The stem links a crutch's rocking saddle to its spring. Datum: the rocking axis; z is up, x along the saddle.

- Saddle: 5 mm cross post on the datum, between cheeks 36 mm apart. End walls, 11.5 to 16 mm out in x and 1.2 mm up, must land flat at 15° of rocking. A 6 mm foam pad under a roof 9.5 mm up wants a light squeeze.
- Cup: 23.65 mm bore from 39.5 mm down; the stem may reach 90.5 mm down. All depths are for the saddle at the top of its 32 mm stroke, which ends when the stem's flange lands on the cup's rim, 38.5 mm down. Two opposite slots, one on each y side and 9.5 mm wide, start 85 mm down, in a tube of 28 mm bore. They must stop the rise, and the swivel at 10° each way.
- Spring: 17.8 mm across, 119.5 mm long when fitted, on a floor 126 mm down. Inside it hangs an 11 mm bumper, 107 mm long, ending 14.5 mm above the floor.
- A release tab 4.8 mm wide dips 1.3 mm inward, 56 to 81 mm down, on one slot's side.
- Load: 670 N, up to 25 mm off centre.
- 30,000 a year.

An off-centre load rests on the flange where the saddle's walls land, so that flange decides the head. Its shoulders slope at 15° to match the walls, but don't yet meet them flat, as the brief asks: the mould's 1° draft also lowers them toward both cheeks, so the walls touch first at mid-width, with 0.3 mm left at the ends. The feet of the saddle's walls must therefore slope down by the same 1° from mid-width to each cheek. The flange thickens from about 3.3 mm at the tips to 5 mm near the middle, with 1.5 mm fillets at its roots.

Glass-filled nylon is stiff enough, and slides on the cup. The mould parts along the axis, so the 23.4 mm sliding round needs no taper. The bore does taper, from 18.6 mm at the roof, and takes the spring; a 10.7 mm socket in the roof grips the bumper.

Two lugs, 5 mm wide and 4 mm high, stop rise and swivel, so the stem stays a closed tube apart from one window. That is 8.8 mm wide, for the tab at any swivel, with 3 mm corner radii.

The post's hole has a single taper from 5.2 mm, so the post lies along its whole length; the price is some play. The head's top, 5 mm up, squeezes the pad by 1.5 mm.

CAD program (CadQuery, mm):

```python
"""Stem."""

from math import cos, radians, sin, tan
import cadquery as cq

DRAFT = 1
STUD_DOWN = 23
CHEEK = 18
ROCK = 15
SOCKET_X = 16
POST_HOLE = 5.2
STROKE = 32
HEAD_W, HEAD_TOP, HEAD_PLAY, FLANGE_Z, FLANGE_T = 11, 5, 0.5, -3, 3.5
STOP_Z = (FLANGE_Z + SOCKET_X * sin(radians(ROCK))) / cos(radians(ROCK))  # the foot of the saddle's end walls
SHOULDER_X = 10  # from its tips to here the flange thickens at the rocking angle
FLANGE_R = 1.5
STEM_D, STEM_BORE, STEM_END, STEM_DRAFT = 23.4, 18.6, -90, 0.55
SLOT_Z = -85
LUG_W = 5
LUG_H = 4
LUG_Y = 13.2
RELIEF_W, RELIEF_L, RELIEF_R = 8.8, 32.5, 3  # the stem's one window
CUP_LIP = 1.5
CUP_SEAT = -126
FLOOR_T = 4
LEDGE_T = 3
CATCH_L = 17.5
BUMPER_D = 11
BUMPER_SUNK = 2
NECK_Z = FLANGE_Z - FLANGE_T
TUBE_TOP = NECK_Z - STROKE - CUP_LIP
STUD_Z = TUBE_TOP - STUD_DOWN
CUP_END = CUP_SEAT - FLOOR_T - LEDGE_T


def stem_bore():
    depth = NECK_Z - CUP_END
    socket_r = BUMPER_D / 2 - 0.15  # a socket that grips the bumper
    return (
        cq.Workplane("XZ")
        .polyline([
            (0, CUP_END),
            (STEM_BORE / 2 + depth * tan(radians(STEM_DRAFT)), CUP_END),
            (STEM_BORE / 2, NECK_Z),
            (socket_r, NECK_Z),
            (socket_r, NECK_Z + BUMPER_SUNK),
            (0, NECK_Z + BUMPER_SUNK),
        ])
        .close()
        .revolve(360, (0, 0), (0, 1))
    )


def post_hole():
    """One taper right through the stem's head, so that the post lies along its whole length."""
    return cq.Workplane(obj=cq.Solid.makeCone(
        POST_HOLE / 2,
        POST_HOLE / 2 + 2 * CHEEK * tan(radians(STEM_DRAFT)),
        2 * CHEEK,
        cq.Vector(0, CHEEK, 0),
        cq.Vector(0, -1, 0),
    ))


tip, crest = [(x, STOP_Z / cos(radians(ROCK)) - x * tan(radians(ROCK))) for x in (SOCKET_X + 0.5, SHOULDER_X)]

stem = (
    cq.Workplane("XY", origin=(0, 0, STEM_END))
    .circle(STEM_D / 2)
    .extrude(NECK_Z + 1 - STEM_END)
    .faces("<Z")
    .edges()
    .chamfer(0.5)
)
lugs = cq.Workplane("XY", origin=(0, 0, SLOT_Z - LUG_H / 2)).box(LUG_W, 2 * LUG_Y, LUG_H)

# the flange's shoulders slope at the rocking angle, to meet the saddle's end walls
head = (
    cq.Workplane("XZ")
    .moveTo(tip[0], NECK_Z)
    .lineTo(*tip)
    .lineTo(*crest)
    .lineTo(HEAD_W / 2 + FLANGE_R, crest[1])
    .tangentArcPoint((HEAD_W / 2, crest[1] + FLANGE_R), relative=False)
    .lineTo(HEAD_W / 2, HEAD_TOP)
    .lineTo(-HEAD_W / 2, HEAD_TOP)
    .lineTo(-HEAD_W / 2, crest[1] + FLANGE_R)
    .tangentArcPoint((-HEAD_W / 2 - FLANGE_R, crest[1]), relative=False)
    .lineTo(-crest[0], crest[1])
    .lineTo(-tip[0], tip[1])
    .lineTo(-tip[0], NECK_Z)
    .close()
    .extrude(CHEEK - HEAD_PLAY / 2, taper=DRAFT)
    .mirror("XZ", union=True)
)

# the neck, where the stem meets the flange
neck = cq.selectors.BoxSelector(
    (-STEM_D / 2 - 1, -STEM_D / 2 - 1, NECK_Z - 0.5),
    (STEM_D / 2 + 1, STEM_D / 2 + 1, NECK_Z + 0.5),
    boundingbox=True,
)
stem = stem.union(lugs).union(head).edges(neck).fillet(FLANGE_R)

# the window behind the release tab
window = (
    cq.Workplane("XZ", origin=(0, 0, STUD_Z - CATCH_L - 0.5 + RELIEF_L / 2))
    .rect(RELIEF_W, RELIEF_L)
    .extrude(STEM_D)
    .edges("|Y")
    .fillet(RELIEF_R)
)

result = stem.cut(stem_bore()).cut(window).cut(post_hole())
```
